A tug's drive unit swivels about a vertical kingpin. This part turns with the kingpin, stops it at 90° either way and carries the scale that tells its angle.

Origin on the swivel axis, on top of the upper bearing's inner ring; y forward with the unit straight.
- Kingpin: 35 mm, with two flats 30 mm apart that face (1, 1) and (-1, -1). It ends 18 mm up. A lock nut 8 mm high clamps your part onto the bearing.
- Rubber buffers, 20 mm across, stand fixed at (±55, 18) and reach 6.5 mm above the origin.
- A fixed encoder faces the axis from y = 40.5. It reads a stick-on magnetic tape, 8 mm wide and 1.5 thick, across a 1 mm gap. The tape must cover 100° to each side of +y.

On a dry floor the wheels can turn the unit with 76 N m against a buffer. Play would spoil the angle reading. 400 a year.

Start with the tape: 40.5 mm less the gap and the tape's thickness leaves a disc of 38 mm radius. The tape is 8 mm wide, so the plate is 8 mm thick. With the nut that makes 16 of the kingpin's 18 mm.

The stop is an arm 16 mm wide that points backward and ends 60 mm from the axis. Turned by 90°, its side lies 8 mm from the axis line, just where the buffer begins. 76 N m at 55 mm is 1.4 kN; at the disc's edge, 17 mm inward, it bends the arm with 69 MPa. C45 takes that easily.

The bore is laser-cut with matching flats, 0.3 mm wider than the kingpin's so that it drops on. That play would show in the reading. So an M4 thread runs in from the rim to one flat, and a set screw takes it out after the bearing is adjusted. The rim is cut flat there, 33 mm from the axis, clear of the tape.

CAD program (CadQuery, mm):

```python
"""Stop arm. It lies between nut and upper cone. Once the bearings are set, a screw on one flat takes out its play."""

import cadquery as cq

KINGPIN_FLAT = 15
ARM_T = 8
ARM_DISC = 76
ARM_LONG = 60
ARM_W = 16
ARM_FLAT = 33
FLAT_TURN = -45


def flat_turned(piece):
    """A piece turned about the kingpin axis to face the flat."""
    return piece.rotate((0, 0, 0), (0, 0, 1), FLAT_TURN)


disc = cq.Workplane("XY").circle(ARM_DISC / 2).extrude(ARM_T)
flat = (
    cq.Workplane("XY")
    .center(0, -ARM_FLAT - ARM_DISC / 2)
    .rect(ARM_DISC, ARM_DISC)
    .extrude(ARM_T)
)
lever = (
    cq.Workplane("XY")
    .center(0, -ARM_LONG / 2)
    .rect(ARM_W, ARM_LONG)
    .extrude(ARM_T)
    .edges("|Z and <Y")
    .fillet(2)
)
kingpin_hole = (
    cq.Workplane("XY")
    .circle(17.65)
    .extrude(ARM_T)
    .intersect(cq.Workplane("XY").rect(40, 2 * KINGPIN_FLAT + 0.3).extrude(ARM_T))
)
screw_hole = (
    cq.Workplane("XZ", origin=(0, -KINGPIN_FLAT, ARM_T / 2))
    .circle(4 / 2)
    .extrude(ARM_FLAT - KINGPIN_FLAT)
)

arm = (
    disc.cut(flat_turned(flat))
    .union(lever)
    .cut(flat_turned(kingpin_hole))
    .cut(flat_turned(screw_hole))
)

result = arm
```
